In the mouth of a robot's forearm, this part locates a bundle of drive shafts and guides the wrist on when it is fitted. Zero is the shoulder at the bottom of the arm's 100 mm bore; forward is positive, and the arm's face lies at 14 mm. Behind the shoulder the opening is 76 mm. The shafts' 35 × 55 × 10 mm bearing has its rear face at −6 mm and must be held both ways. The wrist, 15 kg, has an 82 mm bore whose mouth comes to rest at 8 mm. It must be carried on line from 38 mm before home, because its splines meet from 24 mm on. Nothing may stand further forward than 54 mm. A 56 mm hub turns inside this part from 25 mm on. The yearly number is 1,500.

Bearing seat, pilot and guide must share one axis, so they belong to one piece, turned in one chucking. 6061-T6 is enough, since the wrist hangs on it only during fitting.

The flange is 99.96 mm across, to centre in the arm's bore, and 7.5 mm thick; it ends 0.5 mm short of the wrist. Three M4 screws on a 90 mm circle hold it, their heads sunk in wells beside the nose.

The bearing is pressed into a 54.99 mm seat, between a 3 mm lip at the back and a circlip in front. That holds the shafts both ways.

The nose is 81.92 mm across, 0.08 mm loose in the wrist, and reaches 49 mm. The wrist's mouth therefore finds it before the 38 mm point. A 1.5 mm cone starts it. The nose is bored to 68 mm, which clears the turning hub by 6 mm.

CAD program (FreeCAD, mm):

```python
"""Bearing shield, along z from its rear end; the arm's shoulder, zero in the brief, lies at z = 9, and forward is +z."""

import math
import FreeCAD as App
import Part
from FreeCAD import Vector

LEAD = 0.5  # lead-in chamfer of every seat
SEAT = 0.01
PILOT_PLAY = 0.04
CLEARANCE = {3: 3.4, 4: 4.5, 5: 5.5, 6: 6.6, 8: 9, 10: 11, 12: 13.5, 20: 22}
MEETS = {"guide": 38, "A4": 24, "A5": 18, "dowel": 7}
GUIDE_D, GUIDE_PLAY, GUIDE_LEAD = 82, 0.08, 1.5  # the nose of the arm's bearing shield
B6907_OUTER, B6907_WIDTH = 55, 10
CLIP55_GROOVE, CLIP55_SLOT = 58, 2.15
ARM_END_X = 385
ARM_PILOT = 100
A4_BEARINGS_X = (-97, 365)
SHIELD_SEAT_X, SHIELD_HUB = 371, 70  # the bearing shield in the arm's mouth
BOLT_PCD, BOLT_COUNT, BOLT_SIZE = 90, 3, 4


def polar(r, angle):
    return r * math.cos(math.radians(angle)), r * math.sin(math.radians(angle))


def spots(pcd, count):
    return [polar(pcd / 2, 360 * k / count) for k in range(count)]


def turned(*profile):
    """A solid of revolution about z, through (diameter, height)."""
    points = [Vector(d / 2, 0, z) for d, z in profile]
    face = Part.Face(Part.makePolygon(points + points[:1]))
    return face.revolve(Vector(0, 0, 0), Vector(0, 0, 1), 360)


HOUSING_SPIGOT = 6


def stepped(steps, inside=False):
    """The corners of a stepped outline as (diameter, z), with a lead-in at both ends."""
    corners = []
    z = 0
    for d, height, *cone in steps:
        end_d = cone[0] if cone else d
        for corner in ((d, z), (end_d, z + height)):
            if corner not in corners:
                corners.append(corner)
        z += height
    d0, d1, top = corners[0][0], corners[-1][0], corners[-1][1]
    edge = 2 * LEAD * (1 if inside else -1)
    return [(d0 + edge, 0), (d0, LEAD), *corners[1:-1], (d1, top - LEAD), (d1 + edge, top)]


def turned_piece(outside, inside):
    return turned(*stepped(outside), *stepped(inside, True)[::-1])


SHIELD_LIP, SHIELD_FLANGE, SHIELD_BORE, SHIELD_GRIP = 3, 7.5, 16, 3
SHIELD_X = A4_BEARINGS_X[1] - SHIELD_LIP
SHIELD_SEAT = SHIELD_SEAT_X - SHIELD_X
SHIELD_LENGTH = ARM_END_X - HOUSING_SPIGOT + MEETS["guide"] + 2 * GUIDE_LEAD - SHIELD_X

outside = [
    (SHIELD_HUB, SHIELD_SEAT),
    (ARM_PILOT - PILOT_PLAY, SHIELD_FLANGE),
    (GUIDE_D - GUIDE_PLAY, SHIELD_LENGTH - SHIELD_SEAT - SHIELD_FLANGE - GUIDE_LEAD),
    (GUIDE_D - GUIDE_PLAY, GUIDE_LEAD, GUIDE_D - 2),
]
inside = [
    (50, SHIELD_LIP),
    (B6907_OUTER - SEAT, SHIELD_BORE - LEAD),
    (B6907_OUTER - SEAT, LEAD, B6907_OUTER + 2 * LEAD),
    (68, SHIELD_LENGTH - SHIELD_LIP - SHIELD_BORE),
]
piece = turned_piece(outside, inside)

cuts = []
for x, y in spots(BOLT_PCD, BOLT_COUNT):
    # screw wells
    cuts.append(Part.makeCylinder(7.5 / 2, SHIELD_FLANGE - SHIELD_GRIP + 1, Vector(x, y, SHIELD_SEAT + SHIELD_GRIP)))
    # screws
    cuts.append(Part.makeCylinder(CLEARANCE[BOLT_SIZE] / 2, SHIELD_GRIP + 1, Vector(x, y, SHIELD_SEAT - 0.5)))
# circlip groove
cuts.append(Part.makeCylinder(CLIP55_GROOVE / 2, CLIP55_SLOT, Vector(0, 0, SHIELD_LIP + B6907_WIDTH)))

for cut in cuts:
    piece = piece.cut(cut)

result = piece.removeSplitter()
Part.show(result)
```
